We need the duct that holds a small flooded thruster under an arm, 120 a year. Datum is the thrust axis, directly below the arm's centre; the arm's underside is 48 mm above and the ground 66 below.

The propeller is 74 mm across. The motor is 36 mm, seats 22 mm forward of the datum, and is held by two M3 screws 18 apart. Its 4 mm lead leaves the side of its base 18 mm forward of the datum, and must reach the arm's centre with bends of at least 12 mm radius. The arm has an 18 mm centre hole, two 5.5 mm aiming holes, 20 mm aft and 20 mm forward, as it serves two opposite corners, and four M5 screws in a 62.2 mm square. A separate guard closes the outlet, on two 2.9 mm tapping screws 89 apart. Thrust is 37 N, ahead or astern. A 12 mm finger must not pass the inlet. Sea water.

Ring, struts, motor seat and a curved way for the lead belong in one piece, so that the propeller stays centred. Printing in PA12 powder does that without a mould, and the nylon doesn't corrode.

The ring is 77 mm inside, 1.5 clear of the blade tips, 88 outside and 46 long. That leaves 22 mm to the ground. Four struts hold a 42 mm nose with the motor's seat. Three are 4 mm thick; the upper one is 9 at the nose and 9.4 farther out, because a 5.2 mm channel for the lead runs up inside it.

A 61 mm ring across the inlet struts leaves gaps under 9 mm, too narrow for a finger. The foot is 5 mm thick. A 17.6 mm pilot centres it in the arm and a 5.2 mm peg in the aft hole sets its angle. The peg also enters the forward hole, with the duct back to front and its thrust reversed, so the fitter must see that the nose points forward before the screws go in. Its holes are 8 mm, to take steel sleeves, so the M5 screws don't squeeze the nylon. The thrust makes 37 × 48 mm = 1.8 N m, or 29 N on each pair of screws.

CAD program (build123d, mm):

```python
"""Nozzle. The water runs along +z; the foot is toward +y."""

from math import sqrt
from build123d import *

POD_Z = 122
POD_FLOOR = 136
POD_PCD = 88
SLEEVE_D = 8
NOZZLE_PILOT = (17.6, 3)
PEG = (5.2, 3)
PEG_OUT = 20
ARM_T = 8
THRUSTER_Z = 66
NOZZLE_D, NOZZLE_BORE, NOZZLE_L, NOZZLE_FOOT_T, STRUT_T, STRUT_FROM, NOSE_D, NOSE_TIP = 88, 77, 46, 5, 4, -26, 42, -52
BELL_D = 36
STATOR_SEAT = -22
STATOR_BASE = 8
BELL_HOLES = 9
GUARD_RING = 61
GUARD_BAR = 2
GUARD_SCREW = 44.5
GUARD_BOSS = 8
LEAD_D, LEAD_BEND, LEAD_WAY = 4, 12, [(BELL_D / 2, -18), (32, -18), (50, 0), (POD_FLOOR - THRUSTER_Z, 0)]  # the motor's lead: height, place along the axis
CLEAR = {3: 3.4, 4: 4.5, 5: 5.5, 6: 6.6}
UP = (Align.CENTER, Align.CENTER, Align.MIN)
DOWN = (Align.CENTER, Align.CENTER, Align.MAX)
SIDES = (-1, 1)


def at(origin, z=(0, 0, 1), x=None):
    """The place at origin whose own z and x point those ways."""
    return Plane(origin=origin, z_dir=z, x_dir=x).location


inner, outer, half, nose = NOZZLE_BORE / 2, NOZZLE_D / 2, NOZZLE_L / 2, NOSE_D / 2
top, rim, pitch = POD_Z - ARM_T - THRUSTER_Z, STATOR_SEAT + STATOR_BASE, POD_PCD / sqrt(2)
with BuildPart() as nozzle:
    with BuildSketch(Plane.XZ) as foil:
        Polygon((inner + 2.5, -half), (outer, -half), (outer, 0), (inner + 2.5, half), (inner, half), (inner, 8 - half), align=None)
        fillet(foil.vertices(), 1)
    revolve(axis=Axis.Z)
    with BuildSketch():  # the saddle between ring and foot
        with Locations((0, top - 1)):
            Rectangle(inner, 14, align=(Align.CENTER, Align.MAX))
        Circle(inner + 2, mode=Mode.SUBTRACT)
    extrude(amount=half - 5, both=True)
    with BuildSketch(Plane.XZ.offset(-top)):
        RectangleRounded(pitch + 16, pitch + 16, 8)
        with GridLocations(pitch, pitch, 2, 2):
            Circle(SLEEVE_D / 2, mode=Mode.SUBTRACT)
    extrude(amount=NOZZLE_FOOT_T)
    for (d, high), z in ((NOZZLE_PILOT, 0), (PEG, PEG_OUT)):
        with Locations(at((0, top, z), (0, 1, 0))):
            Cylinder(d / 2, high, align=UP)
    chamfer(nozzle.edges().group_by(Axis.Y)[-1], 0.6)
    with Locations(*[(side * GUARD_SCREW, 0, half) for side in SIDES]):
        Cylinder(GUARD_BOSS / 2, half, align=DOWN)
        Hole(2.3 / 2, 9)  # for a tapping screw 2.9
    with BuildSketch(Plane.XZ):  # the inlet's guard ring
        with Locations((GUARD_RING / 2, rim - 4)):
            SlotOverall(6, GUARD_BAR, rotation=90)
    revolve(axis=Axis.Z)
    with BuildSketch(Plane.XZ):
        with BuildLine():
            Polyline((0, NOSE_TIP), (0, rim), (nose, rim), (nose, STATOR_SEAT))
            EllipticalCenterArc((0, STATOR_SEAT), nose, STATOR_SEAT - NOSE_TIP, start_angle=270, arc_size=90)
        make_face()
    revolve(axis=Axis.Z)
    for turn in (0, 180, 270):
        with BuildSketch(Plane.YZ.rotated((0, 0, turn))):
            with Locations((0, rim - 4)):
                SlotOverall(8, STRUT_T, rotation=90)
        extrude(amount=inner + 3)
    with BuildSketch(Plane.XZ):  # the upper strut is thick enough for the motor's lead
        with Locations((0, STRUT_FROM / 2 - 7)):
            SlotOverall(12, 9, rotation=90)
    extrude(amount=-inner - 3)
    with BuildSketch(Plane.XZ.offset(-nose - 4)):
        with Locations((0, STRUT_FROM / 2 - 1)):
            SlotOverall(20, 9.4, rotation=90)
    extrude(amount=nose + 1 - inner)
    with Locations((0, 0, STATOR_SEAT)):
        Cylinder(BELL_D / 2 + 0.2, STATOR_BASE, align=UP, mode=Mode.SUBTRACT)
    with Locations(*[at((side * BELL_HOLES, 0, STATOR_SEAT - 5), (0, 0, -1)) for side in SIDES]):
        Cylinder(6.5 / 2, -NOSE_TIP, align=UP, mode=Mode.SUBTRACT)
        Cylinder(CLEAR[3] / 2, 5, align=DOWN, mode=Mode.SUBTRACT)
    with BuildLine(Plane.YZ) as way:
        FilletPolyline((BELL_D / 2 - 2, LEAD_WAY[0][1]), *LEAD_WAY[1:], radius=LEAD_BEND)
    with BuildSketch(Plane(way.line @ 0, z_dir=way.line % 0)):
        Circle(LEAD_D / 2 + 0.6)
    sweep(path=way.line, mode=Mode.SUBTRACT)
    with Locations((0, BELL_D / 2 - 2, LEAD_WAY[0][1])):  # open toward the outlet, so that the lead slides in with the stator
        Box(LEAD_D + 1, LEAD_WAY[1][0] - BELL_D / 2 + 3, half, align=(Align.CENTER, Align.MIN, Align.MIN), mode=Mode.SUBTRACT)

result = nozzle.part
```
